This piece ties a small servo together. x runs from mid-length toward the output, z up from the standing plane. Covers meet it at z 23.5 (40.7 x 20 outside, 38.6 x 17.9 inside) and z 4.7; four 2 mm screws pass at 35.8 x 15. Under z 20.2 hang a 17 x 16 motor at x -10.15 (boss 4.8, M1.6 threads at y ±5.2, vent 1.8 always at x -15.35) and an 11 mm square potentiometer, 6.5 deep, at x 10.1, terminals always toward -y, its 3 mm shaft rising through a bush 4.6 across and 0.8 high. The motor's 3.84 mm pinion reaches z 23.5 and meets a wheel centred at x -1.15. Gear pins of 1.5 stand at x -1.15 and -10.6; their gears rest at z 22.0 and 27.2, the second hollow, 7.2 across. Their wheels, 15.4 and 15.9 across, begin at z 21.7 and 23.3. A 5 mm bearing bore sits on z 24.1 at x 10.1, with 80 N sideways. Hold down a board, top z 4.2, edges y ±7.85. Clamp a 6.6 x 3.6 lead grommet to 6.2 x 3.2, z 4.9, output end. 100,000 yearly.

Every gear centre depends on this piece, so pins, motor and bearing all locate on one deck, 1.1 mm thick. It is injection moulded in PA6-GF30, for stiffness, and cored from above and below without slides.

The second pin stands 0.45 mm from the motor's axis, so it can't reach the deck. A tower 6.8 mm across bridges the pinion and carries the pin, and its side toward the wheel is cut open. Crush ribs in 1.55 mm bores centre both pins.

The bearing's post is hollow, 3.4 mm, for the potentiometer's shaft. 80 N acting 4 mm above the deck bends its 6.4 mm foot to about 14 MPa, and a cross wall braces it.

A peg enters the motor's vent, so the motor fits one way only. Two clips hold the potentiometer up, four beaded ribs stop it turning, and a fifth rib blocks its terminals on the wrong side. Two long stays reach down to the board, and three ribs press on the grommet.

The model, in CadQuery:

```python
"""Middle case."""

from math import acos, cos, degrees, pi, radians, sin, tan
import cadquery as cq

CASE_L = 40.7
CASE_W = 20.0
CORNER_R = 0.7
Z_LOW_SEAM = 4.7
Z_TOP_SEAM = 23.5
DRAFT = 0.6
STAY_DRAFT = 0.5
SHUT_DRAFT = 3
SCREW_X, SCREW_Y = 35.8, 15.0
WALL, LEAD_IN, INNER_R, ROOM_R = 1.05, 0.3, 0.3, 0.6
ROOT_R, HOLD_R = 0.5, 0.8  # inside corners of the motor room: at the deck, and upright
OUT_X = 10.1
MESH_1_CENTRES, MESH_2_CENTRES, MESH_4_CENTRES = 9.0, 9.45, 11.25
CENTRE_X = OUT_X - MESH_4_CENTRES
MOTOR_X, OUTER_X = CENTRE_X - MESH_1_CENTRES, CENTRE_X - MESH_2_CENTRES
Z_GEAR_1 = 21.7
WEB_1_DEEP = 0.3
Z_OUTPUT = 24.1
PIN_D = 1.5
Z_OUTER_PIN = 25.2
PIN_BOSS_D = 3.2
SEAT = 0.02
SLIP = 0.05
PUSH = 0.01
CRUSH = 0.04
CRUSH_R = 0.25
PIN_SEAT_D, PIN_CRUSH = PIN_D + SLIP, 0.012  # the gear pins' bosses are thin, so their ribs grip lightly
DECK_PIN_RIBS = 6
LOWER_BEARING = (5, 8, 2.5)
Z_DECK_UNDER = 20.2
Z_DECK = 21.3
LIP_T, LIP_H, LIP_GAP, LIP_RIB_X, END_LIP_Y, END_LIP_L = 0.6, 0.8, 0.1, 12, 4.0, 1.9
CORNER_BLOCK = 1.95
SCREW_WAY_D = 2.6
TOWER_D, TOWER_CUT, Z_TOWER_ROOM, Z_TOWER_TOP = 6.8, 0.9, 24.1, 27.2
POST_FOOT_D, Z_POST_FOOT, POST_D, POST_SEAT_H, POST_BORE_D, BRACE_H = 6.4, 23.2, 5.6, 2.1, 3.4, 1.1
CRADLE_X, CRADLE_H, CRADLE_GAP = 5.9, 8, 0.15
CLIP_W, CLIP_T, CLIP_BARB, CLIP_RAMP, CLIP_WINDOW, CLIP_GAP, CLIP_PLAY = 3.0, 0.85, 0.45, 1.5, 1.0, 0.1, 0.05
RIB_T, POT_RIB_PITCH, POT_RIB_H, POT_GRIP_H = 1.15, 7.0, 4.0, 3.0
LEDGE_Y = 7.0
STAY_T = 1.05
STAY_W = 2.3
TOE_T = 0.7
TOE_W = 1.2
JAW_PITCH = 2.3
MOTOR_D = 17
MOTOR_L = 16
MOTOR_BOSS_D = 4.8
MOTOR_SCREW_Y = 5.2
VENT_X = -5.2
KEY_PEG_D = 1.4
KEY_PEG_H = 1.8
POT_W = 11
POT_H = 6.5
POT_BUSH_D = 4.6
POT_BUSH_H = 0.8
BOARD_W = 15.7
BOARD_T = 0.8
WIRE_D = 1.4
NOTCH_W = 6.2
NOTCH_H = 3.2
NECK_L = 2.3
MOTOR_SCREW_D = 1.6
ROOM_L, ROOM_W = CASE_L - 2 * WALL, CASE_W - 2 * WALL
HOLD_L, HOLD_W = ROOM_L - 0.2, ROOM_W - 0.2
CRADLE_R = MOTOR_D / 2 + CRADLE_GAP
Z_BOARD = Z_DECK_UNDER - MOTOR_L - BOARD_T
Z_LEAD = Z_BOARD + BOARD_T + WIRE_D / 2
NECK_X = HOLD_L / 2 - SLIP + WALL - NECK_L
Z_CENTRE_BOSS, Z_POST_TOP = Z_GEAR_1 + WEB_1_DEEP, Z_OUTPUT + POST_SEAT_H
Z_POT = Z_DECK_UNDER - POT_H
Z_BARB, CLIP_X = Z_POT - CLIP_PLAY, POT_W / 2 + CLIP_GAP
STAY_X = OUT_X + POT_RIB_PITCH / 2


def level(z):
    return cq.Workplane("XY", origin=(0, 0, z))


def grid(dx, dy, x0=0):
    """The four corners of a rectangle."""
    return [(x0 + x * dx / 2, y * dy / 2) for x in (-1, 1) for y in (-1, 1)]


SCREWS = grid(SCREW_X, SCREW_Y)


def copies(part, places):
    return cq.Workplane("XY").pushPoints(places).eachpoint(lambda loc: part.val().moved(loc))


def drafted(length, width, radius, z0, z1, x=0, y=0, angle=DRAFT):
    """A rounded prism that has its full size at z0 and narrows by the draft angle on its way to z1."""
    outline = cq.Sketch().rect(length, width)
    if radius:
        outline = outline.vertices().fillet(radius)
    way = 1 if z1 > z0 else -1
    plane = cq.Plane((x, y, z0), (1, 0, 0), (0, 0, way))
    return cq.Workplane(plane).placeSketch(outline).extrude(abs(z1 - z0), taper=angle)


def peg(d, z0, z1, angle=DRAFT, chamfered=0):
    """A round boss or core pin of diameter d at z0 that narrows toward z1. A chamfer flares its root."""
    way = 1 if z1 > z0 else -1
    root = [(d / 2 + chamfered, z0), (d / 2, z0 + way * chamfered)] if chamfered else [(d / 2, z0)]
    tip = (d / 2 - abs(z1 - z0) * tan(radians(angle)), z1)
    return cq.Workplane("XZ").polyline([(0, z0), *root, tip, (0, z1)]).close().revolve(360, (0, 0, 0), (0, 1, 0))


def room(length, width, z0, z1, block=CORNER_BLOCK, corner=ROOM_R):
    """The inside of a case piece, less a block round each of the four screws."""
    core = level(z0).rect(SCREW_X, SCREW_Y).extrude(z1 - z0)
    ends = drafted(length, SCREW_Y - 2 * block, corner, z0, z1).cut(core)
    sides = drafted(SCREW_X - 2 * block, width, corner, z0, z1).cut(core)
    return core.cut(copies(peg(2 * block, z0, z1, -DRAFT), SCREWS)).union(ends).union(sides)


def crush_ribs(places, z0, z1, angle=0):
    """Round ribs from z0 to z1, where a cone leads in what they grip."""
    way = 1 if z1 > z0 else -1
    top_r = CRUSH_R - abs(z1 - z0) * tan(radians(angle))
    rib = (
        cq.Workplane("XZ")
        .polyline([(0, z0), (CRUSH_R, z0), (top_r, z1 - way * LEAD_IN), (CRUSH_R / 2, z1), (0, z1)])
        .close()
        .revolve(360, (0, 0, 0), (0, 1, 0))
    )
    return copies(rib, places)


def pin_seat(z_mouth, z_floor, ribs):
    """The room for the end of a gear pin: a bore that clears it, with a lead-in and crush ribs that centre and grip it."""
    way = 1 if z_floor > z_mouth else -1
    r = PIN_D / 2 - PIN_CRUSH + CRUSH_R
    places = [(r * cos(2 * pi * i / ribs), r * sin(2 * pi * i / ribs)) for i in range(ribs)]
    return peg(PIN_SEAT_D, z_mouth, z_floor, 0, LEAD_IN).cut(crush_ribs(places, z_floor, z_mouth + way * LEAD_IN))


def lips(places, length, width):
    """Locating lips that stand just inside the walls of the next case piece."""
    lip = level(Z_TOP_SEAM).rect(length, width).extrude(LIP_H).faces(">Z").edges().chamfer(LEAD_IN / 2)
    return copies(lip, places)


def grommet_notch(z):
    """The notch for the grommet's neck, from the lower seam to the height z."""
    return drafted(CASE_W / 2, NOTCH_W, 0.1, Z_LOW_SEAM, z, CASE_L / 2 + 2, angle=1)


def clip_window(side):
    """The opening in the deck through which the mould reaches the barb of a clip."""
    flare = 2 * (Z_DECK - Z_BARB) * tan(radians(SHUT_DRAFT))
    x = OUT_X + side * (CLIP_X - CLIP_WINDOW / 2)
    return drafted(CLIP_WINDOW + flare, CLIP_W + 0.2 + flare, 0, Z_DECK, Z_BARB, x, angle=SHUT_DRAFT)


def pinion_room():
    """The seat of the motor's boss and the room above it, in which the pinion turns."""
    d = MOTOR_BOSS_D + SEAT
    core = peg(d, Z_DECK_UNDER, Z_DECK, 0, LEAD_IN).union(peg(d, Z_DECK, Z_TOWER_ROOM, SHUT_DRAFT))
    return core.translate((MOTOR_X, 0, 0))


def cradle_section(x, y, angle, near, far):
    """An upright section through (x, y), whose drafted side is at near and whose plain side is at far."""
    slope = CRADLE_H * tan(radians(DRAFT))
    z = Z_DECK_UNDER - CRADLE_H
    foot = near + slope if far > near else near - slope
    plane = cq.Plane((x, y, 0), (cos(angle), sin(angle), 0), (sin(angle), -cos(angle), 0))
    return cq.Workplane(plane).polyline([(near, Z_DECK_UNDER), (far, Z_DECK_UNDER), (far, z), (foot, z)]).close()


def motor_cradle():
    """The curved wall round the motor, with rounded knees on the motor's side and sharp ones behind."""
    z = Z_DECK_UNDER - CRADLE_H
    knee = WALL + HOLD_R
    knee_x, knee_r = CRADLE_X + knee, CRADLE_R + knee
    turn = acos(knee_x / knee_r)
    knee_y = knee_r * sin(turn)

    # The motor's side
    bow = cradle_section(MOTOR_X, 0, -turn, CRADLE_R, knee_r).revolve(degrees(2 * turn), (0, 0, 0), (0, 1, 0))
    bend = cradle_section(MOTOR_X + knee_x, -knee_y, pi - turn, knee, 0).revolve(degrees(turn), (0, 0, 0), (0, 1, 0))
    arm = bend.union(cradle_section(MOTOR_X, -knee_y, 0, CRADLE_X, knee_x).extrude(CASE_W / 2 - knee_y))
    inside = bow.union(arm).union(arm.mirror("XZ"))

    # The back
    back_x = MOTOR_X + CRADLE_X + WALL
    back = (
        cq.Workplane("XZ")
        .polyline([(MOTOR_X, Z_DECK_UNDER), (back_x, Z_DECK_UNDER), (back_x - CRADLE_H * tan(radians(DRAFT)), z), (MOTOR_X, z)])
        .close()
        .extrude(CASE_W / 2, both=True)
    )
    drum = peg(2 * (CRADLE_R + WALL), Z_DECK_UNDER, z).rotate((0, 0, 0), (0, 0, 1), 180).translate((MOTOR_X, 0, 0))
    return inside.intersect(drum.union(back))


def motor_room():
    """The room below the deck, less the curved wall that cradles the motor and stops the centre pin"""
    return (
        room(HOLD_L, HOLD_W, Z_LOW_SEAM, Z_DECK_UNDER, corner=HOLD_R)
        .cut(motor_cradle())
        .edges()
        .filter(lambda e: abs(e.Length() - CRADLE_H) < 0.01 and abs(e.Center().y) > CRADLE_R)
        .fillet(HOLD_R)
        .faces(">Z")
        .edges()
        .fillet(ROOT_R)
    )


# Walls, with the motor room below the deck and the gear well above it. Ribs on the lips centre the top cover
rim = 2 * (LIP_T + LIP_GAP)
well = room(ROOM_L - rim, ROOM_W - rim, Z_TOP_SEAM, Z_DECK, CORNER_BLOCK + 0.25).faces("<Z").edges().fillet(INNER_R)
case = drafted(CASE_L, CASE_W, CORNER_R, Z_TOP_SEAM, Z_LOW_SEAM).cut(motor_room()).cut(well)
span = SCREW_X / 2 - CORNER_BLOCK - ROOM_R
lip_x, lip_y = (ROOM_L - LIP_T) / 2 - LIP_GAP, (ROOM_W - LIP_T) / 2 - LIP_GAP
case = case.union(lips([(0, -lip_y), (0, lip_y)], 2 * span, LIP_T))
case = case.union(lips(grid(2 * lip_x, 2 * END_LIP_Y), LIP_T, END_LIP_L))
rib_x, rib_y = ROOM_L / 2 + CRUSH - CRUSH_R, ROOM_W / 2 + CRUSH - CRUSH_R
centring = [*grid(2 * rib_x, 2 * END_LIP_Y), *grid(2 * LIP_RIB_X, 2 * rib_y)]
case = case.union(crush_ribs(centring, Z_TOP_SEAM, Z_TOP_SEAM + LIP_H - LEAD_IN / 2, DRAFT))
case = case.cut(copies(peg(SCREW_WAY_D, Z_TOP_SEAM, Z_LOW_SEAM), SCREWS))

# Bay for gear 2's wheel, between the end lips
case = case.cut(drafted(2 * LIP_T, 2 * END_LIP_Y - END_LIP_L - LIP_T, INNER_R, Z_TOP_SEAM, Z_DECK, -(ROOM_L - rim) / 2))

# Notch for the grommet, and three ribs that are the upper jaw on its neck
jaw = drafted(2 * NECK_L / 3 + LEAD_IN / 2, RIB_T, INNER_R, Z_DECK_UNDER, Z_LEAD + NOTCH_H / 2)
case = case.union(copies(jaw, [(NECK_X + NECK_L / 3, i * JAW_PITCH) for i in (-1, 0, 1)]))
case = case.cut(grommet_notch(Z_LEAD + NOTCH_H / 2))

# Peg that keys the motor
case = case.union(peg(KEY_PEG_D, Z_DECK_UNDER, Z_DECK_UNDER - KEY_PEG_H, SHUT_DRAFT).translate((MOTOR_X + VENT_X, 0, 0)))

# Tower over the motor pinion, open toward gear 1; it carries the outer pin
flat_x = MOTOR_X + TOWER_CUT
flat_top_x = flat_x - (Z_OUTER_PIN - Z_DECK) * tan(radians(DRAFT))
opening = (
    cq.Workplane("XZ")
    .polyline([(flat_x, Z_DECK), (flat_x + TOWER_D, Z_DECK), (flat_x + TOWER_D, Z_OUTER_PIN), (flat_top_x, Z_OUTER_PIN)])
    .close()
    .extrude(TOWER_D, both=True)
)
case = case.union(peg(TOWER_D, Z_DECK, Z_OUTER_PIN).translate((OUTER_X, 0, 0)).cut(opening))
case = case.cut(pinion_room())
case = case.union(peg(PIN_BOSS_D, Z_TOWER_ROOM, Z_TOWER_TOP).translate((OUTER_X, 0, 0)))
case = case.cut(pin_seat(Z_TOWER_TOP, Z_OUTER_PIN, DECK_PIN_RIBS).translate((OUTER_X, 0, 0)))
motor_screws = [(MOTOR_X, s * MOTOR_SCREW_Y) for s in (-1, 1)]
case = case.cut(copies(peg(MOTOR_SCREW_D + 0.3, Z_DECK, Z_DECK_UNDER, 0), motor_screws))

# Ribbed seat of the centre pin. Where it overhangs the cradle, a window opens its floor, which would be a skin there
case = case.union(peg(PIN_BOSS_D + 0.8, Z_DECK, Z_CENTRE_BOSS).translate((CENTRE_X, 0, 0)))
case = case.cut(pin_seat(Z_CENTRE_BOSS, Z_DECK_UNDER, DECK_PIN_RIBS).translate((CENTRE_X, 0, 0)))
motor_space = peg(2 * (CRADLE_R - SLIP), Z_DECK_UNDER, Z_DECK_UNDER - CRADLE_H, -DRAFT).translate((MOTOR_X, 0, 0))
case = case.cut(peg(PIN_SEAT_D, Z_DECK_UNDER, Z_DECK_UNDER - ROOT_R, 0).translate((CENTRE_X, 0, 0)).intersect(motor_space))

# Hollow post for the lower bearing, braced to the side walls
case = case.union(drafted(WALL, ROOM_W - LIP_T, 0.1, Z_DECK, Z_DECK + BRACE_H, OUT_X))
post = (
    peg(POST_FOOT_D, Z_DECK, Z_POST_FOOT)
    .union(peg(POST_D, Z_POST_FOOT, Z_OUTPUT))
    .union(peg(LOWER_BEARING[0] - PUSH, Z_OUTPUT, Z_POST_TOP, 0))
    .edges(">Z")
    .chamfer(LEAD_IN)
)
case = case.union(post.translate((OUT_X, 0, 0)))
case = case.cut(peg(POT_BUSH_D + SLIP, Z_DECK_UNDER, Z_DECK_UNDER + POT_BUSH_H + CLIP_GAP, 0, LEAD_IN).translate((OUT_X, 0, 0)))
case = case.cut(peg(POST_BORE_D, Z_DECK_UNDER + POT_BUSH_H, Z_POST_TOP, DRAFT, LEAD_IN).translate((OUT_X, 0, 0)))

# Two leaning clips that hold the potentiometer up
spread = 2 * (Z_DECK_UNDER - Z_BARB) * tan(radians(SHUT_DRAFT))
ramp = [(CLIP_X - CLIP_BARB, Z_BARB - 0.2), (CLIP_X + CLIP_GAP, Z_BARB - CLIP_RAMP), (CLIP_X - CLIP_BARB, Z_BARB - CLIP_RAMP)]
for side in (-1, 1):
    clip = drafted(
        CLIP_T + CLIP_BARB + spread,
        CLIP_W + spread,
        0,
        Z_DECK_UNDER,
        Z_BARB - CLIP_RAMP,
        OUT_X + side * (CLIP_X + (CLIP_T - CLIP_BARB) / 2),
        angle=SHUT_DRAFT,
    )
    ramp_cut = cq.Workplane("XZ").polyline([(OUT_X + side * x, z) for x, z in ramp]).close().extrude(CLIP_W, both=True)
    case = case.union(clip.cut(ramp_cut)).cut(clip_window(side))

# Four ribs whose beads grip it against turning, and a fifth that lets its terminal block in on one side only
rib_y = POT_W / 2 + CLIP_GAP
reach = (HOLD_W + WALL / 2) / 2 - rib_y
pot_ribs = [*grid(POT_RIB_PITCH, 2 * rib_y + reach, OUT_X), (OUT_X, rib_y + reach / 2)]
case = case.union(copies(drafted(RIB_T, reach, INNER_R, Z_DECK_UNDER, Z_DECK_UNDER - POT_RIB_H), pot_ribs))
beads = grid(POT_RIB_PITCH, POT_W + 2 * (CRUSH_R - CRUSH), OUT_X)
case = case.union(crush_ribs(beads, Z_DECK_UNDER, Z_DECK_UNDER - POT_GRIP_H))

# Two stays along the walls, whose toes hold the board down on its ledges
for side in (-1, 1):
    stay_y = side * (LEDGE_Y + STAY_W / 2)
    case = case.union(drafted(STAY_T, STAY_W, INNER_R, Z_DECK_UNDER, Z_LOW_SEAM, STAY_X, stay_y, STAY_DRAFT))
    case = case.union(drafted(TOE_T, TOE_W, INNER_R, Z_LOW_SEAM, Z_BOARD + BOARD_T, STAY_X, side * BOARD_W / 2, SHUT_DRAFT))

result = case
```
